A tiny relief valve lets surplus nitrogen out of a dry cabinet: gas lifts a light ball off its seat and leaves through side vents. This piece closes the top of the ball's bore and limits the lift.

Measured down from the body's top face:
- The bore is 8 mm across, in a body 12 x 13 mm.
- The 6 mm ball's top rests at 15.0 mm and needs at least 5 mm of lift.
- The upper vent's top edge is at 9.5 mm and must stay open.
- An M3 screw that fixes the valve crosses the bore's axis at 4 mm.

The ball weighs 0.1 g, so loads are negligible. The piece must come out by hand for cleaning once the screw is drawn, and must not work loose before. It need not seal. Dry nitrogen and room air, 0 to 40 °C; 400 a year.

With no load and no sealing to do, what counts is a clean fit and the right depth. Acetal turns well from bar, sheds no rust or flakes towards the ball, and at 400 a year needs no mould.

The plug is 7.9 mm in diameter, 0.05 mm clear all round in the bore, with a 0.5 mm chamfer to start it. It reaches 9 mm down. That ends 0.5 mm above the upper vent's top edge, so the whole vent stays open, and gives the ball 6.0 mm of lift.

A head 11 mm across and 1.5 mm thick rests on the body and sets this depth without any measuring. It stays inside the body's 12 mm width and gives fingers something to turn.

A 3.1 mm cross hole, 4 mm below the head, takes the fixing screw. The cap is turned until the screw passes, and is then locked both ways without a thread or glue of its own. Drawing the screw frees it.

The part in FreeCAD (millimetres):

```python
"""Relief cap. Stops the ball. It rests on its head, by which it is turned until the upper fixing screw passes through it.

z runs up from the plug's lower end, so the body's top face lies at z = CAP_L. RELIEF_H is the body's height, and
RELIEF_SCREW_ZS are the heights of its two fixing screws above its underside.
"""

import FreeCAD as App
import Part
from FreeCAD import Vector

RELIEF_H = 38
RELIEF_SCREW_ZS = (4, 34)
BALL_BORE = 8
CAP_L = 9
CAP_HEAD, CAP_HEAD_T = 11, 1.5

CAP_D, CAP_CHAMFER, CAP_HOLE, CAP_HOLE_Z = BALL_BORE - 0.1, 0.5, 3.1, RELIEF_SCREW_ZS[1] - RELIEF_H + CAP_L

cap = Part.makeCylinder(CAP_D / 2, CAP_L)
cap = cap.makeChamfer(CAP_CHAMFER, [e for e in cap.Edges if e.CenterOfMass.z < 0.01])
head = Part.makeCylinder(CAP_HEAD / 2, CAP_HEAD_T, Vector(0, 0, CAP_L))
cap = cap.fuse(head).removeSplitter()
hole = Part.makeCylinder(CAP_HOLE / 2, CAP_HEAD, Vector(0, -CAP_HEAD / 2, CAP_HOLE_Z), Vector(0, 1, 0))
cap = cap.cut(hole)

result = cap
Part.show(result)
```
